The core of a tap's spray head sends water to stream or spray; z = 0 is the outlet. A spool with a 13 mm land, 4.4 mm long, moves 1.7 mm between a front seat at z = 13.8, on a nozzle ring whose 15.25 mm neck enters from below with an O-ring (13 mm bore, 1.5 mm cord), and a rear seat here at z = 23; its stem seals need bores of 9 mm at z = 32 and 8 mm at z = 51. A rocker with 2.6 mm eyes, 9 mm apart, pivots 8.7 mm off the axis at z = 51, and its legs reach the spool near z = 43. The case has a 25.3 mm bore at z = 28.5 and a 2 mm end wall at z = 87 with a 15.6 mm square hole; above it come an M15 x 1 hose nut, a gasket at z = 99 and a 10 mm check valve, 10.5 mm long. Expect 10 bar, 70 °C and 60 N on the rocker; 50,000 yearly.

Acetal suits hot water, sliding seals and snap-on pivots, and one moulding can hold them all. Two mould halves form the outside and a core from each end the stepped bore, so no parting line crosses a sliding seal. The gate sits where the outer seal groove is then turned; the inlet thread is turned too.

A 15.4 mm chamber takes the nozzle ring's neck and ends in a 45 degree seat with a 9.9 mm throat. Behind it, two slots of 8 by 2 mm let spray water out round the body. The outer groove, 23 mm at its root, squeezes a 1.5 mm O-ring by 22 percent and keeps the space above dry, where two windows admit the rocker's legs.

The rocker snaps onto 2.4 mm pivots, and a 2 mm rib beneath it takes a hard press. A 21.5 mm shoulder bears on the case's end wall, and a 15.3 mm square stops turning. The threaded neck keeps 1.85 mm of wall at its relief.

The part in FreeCAD (millimetres):

```python
"""Valve body."""

import FreeCAD as App
import Part
from FreeCAD import Vector
from math import cos, radians, sin, tan

RELIEF = 2
UNION_THREAD = 15
HEAD_L = 89
ROCKER_L = 37
ROCKER_X = 8.7
ROCKER_Z = 51
ROCK = 11
ROCKER_RIM = 1.5
LEG_Z = -8
LEG_GAP = 7
TRUNNION_D = 2.4
TRUNNION_L = 11
EYE_GAP = 9
OVERTRAVEL = (0.8, 1.2)  # of the rocker's ends, on stream and on spray: the fork's play, and 0.4 more to seat the spool
SHELL_CAP = 2
SHELL_KEY = 15.6
RING_SHOULDER = 11
CHAMBER_D = 15.4
THROAT_D = 9.9
SEAL_W = 2
STROKE = 2 * ROCKER_X * tan(radians(ROCK / 2))
FRONT_SEAT, LAND_D, LAND_L = 13.8, 13, 4.4
LAND_Z = FRONT_SEAT + (LAND_D - THROAT_D) / 2 + STROKE  # on stream
REAR_SEAT = LAND_Z + LAND_L + (LAND_D - THROAT_D) / 2
STEM_BORE = 9.05
TIP_BORE = 8
STEM_TOP = 53.5
FORK_WINDOW = 8
BELL_D, TUBE_D, TUBE_ROOT, THRUST_D, SPRAY_PORT = 19.2, 13, 14.6, 21.5, (8, 2, 25)
FLANGE_D, FLANGE_SEAL, FLANGE_Z = 25, 23, 28.5
INLET_TOP = 99
CHECK_D = 10
CHECK_L = 10.5


def spin(outline):
    """Revolves an outline of (diameter, z) about Z; a third number rounds that corner."""
    corners = [Vector(d / 2, 0, z) for d, z, *_ in outline]
    edges = []
    start = corners[0]
    for i in range(1, len(corners)):
        corner = corners[i]
        if len(outline[i]) == 3:
            r = outline[i][2]
            back = (corners[i - 1] - corner).normalize()
            ahead = (corners[i + 1] - corner).normalize()
            half = back.getAngle(ahead) / 2
            near = corner + back * (r / tan(half))
            far = corner + ahead * (r / tan(half))
            middle = corner + (back + ahead).normalize() * (r / sin(half) - r)
            edges += [Part.makeLine(start, near), Part.Arc(near, middle, far).toShape()]
            start = far
        else:
            edges.append(Part.makeLine(start, corner))
            start = corner
    edges.append(Part.makeLine(start, corners[0]))
    return Part.Face(Part.Wire(edges)).revolve(Vector(0, 0, 0), Vector(0, 0, 1), 360)


def surround(outline, corners):
    """Carries an outline of (offset, y) round two or four corners (x, z), clockwise from the top left."""
    points = [Vector(0, y, offset) for offset, y in outline]
    section = Part.Face(Part.makePolygon(points + points[:1]))
    corners = [Vector(x, 0, z) for x, z in corners]
    turn = 360 / len(corners)
    pieces = []
    for i, corner in enumerate(corners):
        following = corners[(i + 1) % len(corners)]
        side = section.rotated(Vector(0, 0, 0), Vector(0, 1, 0), i * turn)
        pieces.append(side.translated(corner).extrude(following - corner))
        pieces.append(side.translated(following).revolve(following, Vector(0, 1, 0), turn))
    return pieces[0].multiFuse(pieces[1:]).removeSplitter()


CAP_Z = HEAD_L - SHELL_CAP
FORK_Z = ROCKER_Z + LEG_Z / cos(radians(ROCK / 2)) + STROKE / 2
WINDOW_TOP, CHECK_Z = FORK_Z - STROKE / 2 + FORK_WINDOW / 2, INLET_TOP - CHECK_L
BODY_BORE = [(CHAMBER_D + 0.8, RING_SHOULDER), (CHAMBER_D + 0.08, RING_SHOULDER + 0.8),
             (CHAMBER_D - 0.1, REAR_SEAT - (CHAMBER_D - 0.1 - THROAT_D) / 2), (THROAT_D, REAR_SEAT),
             (THROAT_D - 0.1, FLANGE_Z - 2), (STEM_BORE + 0.06, FLANGE_Z - 0.5), (STEM_BORE - 0.28, WINDOW_TOP + 0.3),
             (TIP_BORE + 0.04, WINDOW_TOP + 1.7), (TIP_BORE - 0.07, STEM_TOP + 1), (TIP_BORE + 0.55, CHECK_Z),
             (CHECK_D, CHECK_Z), (CHECK_D, INLET_TOP - 1), (CHECK_D + 0.7, INLET_TOP)]

port_w, port_h, port_z = SPRAY_PORT
top, lip, key, root = FLANGE_Z + SEAL_W / 2, FLANGE_Z - SEAL_W / 2, SHELL_KEY - 0.3, UNION_THREAD - 1.3
low, high = [ROCKER_X + ROCKER_RIM - ROCKER_L / 2 * sin(radians(ROCK / 2)) - gap for gap in OVERTRAVEL]

body = spin([(0, RING_SHOULDER), (BELL_D, RING_SHOULDER), (BELL_D, REAR_SEAT - 0.5), (TUBE_D + 2, REAR_SEAT + 1, 0.5), (TUBE_D + 2, lip - 1.1, 0.5),
             (FLANGE_D, lip - 0.9), (FLANGE_D, lip), (FLANGE_SEAL, lip), (FLANGE_SEAL, top), (FLANGE_D, top), (FLANGE_D, top + 0.9),
             (TUBE_D, top + 1.2, 1), (TUBE_D, ROCKER_Z + ROCKER_L / 2), (TUBE_ROOT, CAP_Z - 2, 1.5),
             (THRUST_D, CAP_Z - 1.2), (THRUST_D, CAP_Z), (UNION_THREAD, CAP_Z),
             (UNION_THREAD, HEAD_L), (root, HEAD_L, 0.5), (root, HEAD_L + RELIEF, 0.5), (UNION_THREAD, HEAD_L + RELIEF + 0.7),
             (UNION_THREAD, INLET_TOP - 0.7), (UNION_THREAD - 1.4, INLET_TOP), (0, INLET_TOP)])

cap = Part.makeBox(key, key, SHELL_CAP, Vector(-key / 2, -key / 2, CAP_Z))
cap = cap.makeFillet(3, [edge for edge in cap.Edges if edge.BoundBox.ZLength > SHELL_CAP / 2])
cap = cap.rotated(Vector(0, 0, 0), Vector(0, 0, 1), 45)

# a spine behind the fork's windows; in front, the rib that takes a hard press on the rocker
rib_outline = [(-10, top), (low, top), (high, ROCKER_Z + ROCKER_L / 2 + 1), (5, CAP_Z - 10), (-5, CAP_Z - 10), (-10, ROCKER_Z), (-10, top)]
rib = Part.Face(Part.makePolygon([Vector(x, -1, z) for x, z in rib_outline])).extrude(Vector(0, 2, 0))

# the rocker's post
post_y = EYE_GAP / 2 - 0.15
post_r = (TRUNNION_D + 0.8) / 2
post_end = post_r - post_y * tan(radians(0.6))
post = surround([(0, -post_y), (post_end, -post_y), (post_r, 0), (post_end, post_y), (0, post_y)],
                [(0, ROCKER_Z), (ROCKER_X, ROCKER_Z)])
trunnion = Part.makeCylinder(TRUNNION_D / 2, TRUNNION_L, Vector(ROCKER_X, -TRUNNION_L / 2, ROCKER_Z), Vector(0, 1, 0))

body = body.fuse(cap).fuse(rib).fuse(post).fuse(trunnion).removeSplitter()
body = body.cut(spin([(0, RING_SHOULDER), *BODY_BORE, (0, INLET_TOP)]))

# spray port
port_x = (port_w - port_h) / 2
port_end = port_h / 2 + BELL_D * tan(radians(0.6))
port = surround([(0, -BELL_D), (port_end, -BELL_D), (port_h / 2, 0), (port_end, BELL_D), (0, BELL_D)],
                [(-port_x, port_z), (port_x, port_z)])

# the fork's windows
window_y = -(LEG_GAP / 2 - 0.3)
window_end = window_y - TUBE_D
left, right = 2 - 12 / 2 + 1, 2 + 12 / 2 - 1
bottom, ceiling = WINDOW_TOP - FORK_WINDOW + 1, WINDOW_TOP - 1
window = surround([(0, window_y), (1, window_y), (1 + TUBE_D * tan(radians(1)), window_end), (0, window_end)],
                  [(left, ceiling), (right, ceiling), (right, bottom), (left, bottom)])
core = Part.makeBox(right - left, TUBE_D, ceiling - bottom, Vector(left, window_end, bottom))
window = window.fuse(core).removeSplitter()

result = body.cut(port).cut(window).cut(window.mirror(Vector(0, 0, 0), Vector(0, 1, 0))).removeSplitter()
Part.show(result)
```
